- Pulls a BT50 tool holder into a spindle with 20 kN, tightened by hand from behind with about 100 N m. 200 a year.
- Datum: the spindle's nose face, z running back.
- A seated holder ends at z 101.8 and has an M24 thread in its tail. It must seat fully before the thread is started.
- Spindle bore: 25 from z 148 to 518, then a well 36 across to the tail's end at z 588.
- On the well's floor lies a hardened washer, 25 × 35 × 2.
- A circlip in the well, front face at z 573, keeps the bar in. It goes in last; squeezed shut, its lugs leave 24.6.
- The bar turns with the spindle at 6,000 rpm, also with no holder fitted.
- In normal running nothing may stand out behind the tail.

20 kN on an M24 thread is 57 MPa, easy for tempered 42CrMo4, which also stands repeated tightening.

The bar is 482 long, from z 60 to z 542, and reaches 41.8 into the holder. Its collar is 8 thick and can slide back 45 before it meets the circlip, which takes the tip clear of a seated holder. With no holder fitted nothing holds the bar forward: at 6,000 rpm it can creep back the full 45, and a bar as long as the tail would then stand out by as much. So it ends 46 short of the tail's end, and fully back it is still 1 inside.

The collar bears on the washer over about 430 mm², or 46 MPa. At 35.9 across it also centres the bar in the well. A land of 24.9, 20 long, does the same near the front, so the loose bar stays within 0.05 of the axis. Elsewhere the bar is 24, so its rear end passes between the circlip's lugs when it slides back.

A broached 14 hexagon, 13 deep, takes the key without a head standing out. The key must reach 59 in from the tail's end, 46 to the bar and 13 into the hexagon, so it is a long bit on a torque wrench. Round it, 100 N m gives about 46 MPa in shear. A pilot hole 2 deeper holds the broaching chips.

The part in FreeCAD (millimetres):

```python
"""Drawbar. Its z runs back from the bar's front end, 60 behind the spindle's nose face."""

import math

import FreeCAD as App
import Part
from FreeCAD import Vector

THROUGH_D = 25
TAIL_END = 528
FLOAT = 45  # the bar's way back to the circlip
BAR_END = TAIL_END - FLOAT - 1  # fully back, the loose bar still ends 1 inside the tail
BAR_D = 24
BAR_X = 0
WELL_D = 36
WELL_X = 458
WASHER_T = 2
FLANGE_D, FLANGE_T = WELL_D - 0.1, 8  # centres the bar in the well, for balance
GUIDE_D, GUIDE_X, GUIDE_L = THROUGH_D - 0.1, 95, 20  # centres its front end in the bore
SOCKET_AF, SOCKET_L = 14, 13
FLANGE_X = WELL_X + WASHER_T


def turned(corners):
    """A solid about Z from its (diameter, z) corners."""
    points = [Vector(d / 2, 0, z) for d, z in corners]
    profile = Part.Face(Part.makePolygon(points + points[:1]))
    return profile.revolve(Vector(0, 0, 0), Vector(0, 0, 1), 360)


BAR_OUTSIDE = [(BAR_D - 4, BAR_X), (BAR_D, BAR_X + 2),
               (BAR_D, GUIDE_X - 2), (GUIDE_D, GUIDE_X), (GUIDE_D, GUIDE_X + GUIDE_L), (BAR_D, GUIDE_X + GUIDE_L + 2),
               (BAR_D, FLANGE_X - 0.5), (BAR_D + 1, FLANGE_X), (FLANGE_D - 1, FLANGE_X), (FLANGE_D, FLANGE_X + 0.5),
               (FLANGE_D, FLANGE_X + FLANGE_T), (BAR_D, FLANGE_X + FLANGE_T), (BAR_D, BAR_END - 1), (BAR_D - 2, BAR_END)]
PILOT_D, PILOT_L = SOCKET_AF + 0.5, SOCKET_L + 2  # pilot hole and chip room of the socket

bar = turned([(0, BAR_X), *BAR_OUTSIDE, (0, BAR_END)])

corner_r = SOCKET_AF / 2 / math.cos(math.radians(30))
hexagon = [Vector(corner_r * math.cos(math.radians(60 * i)), corner_r * math.sin(math.radians(60 * i)), BAR_END)
           for i in range(6)]
socket = Part.Face(Part.makePolygon(hexagon + hexagon[:1])).extrude(Vector(0, 0, -SOCKET_L))
bar = bar.cut(socket)

pilot = Part.makeCylinder(PILOT_D / 2, PILOT_L, Vector(0, 0, BAR_END - PILOT_L))
bar = bar.cut(pilot).removeSplitter()

result = bar
Part.show(result)
```
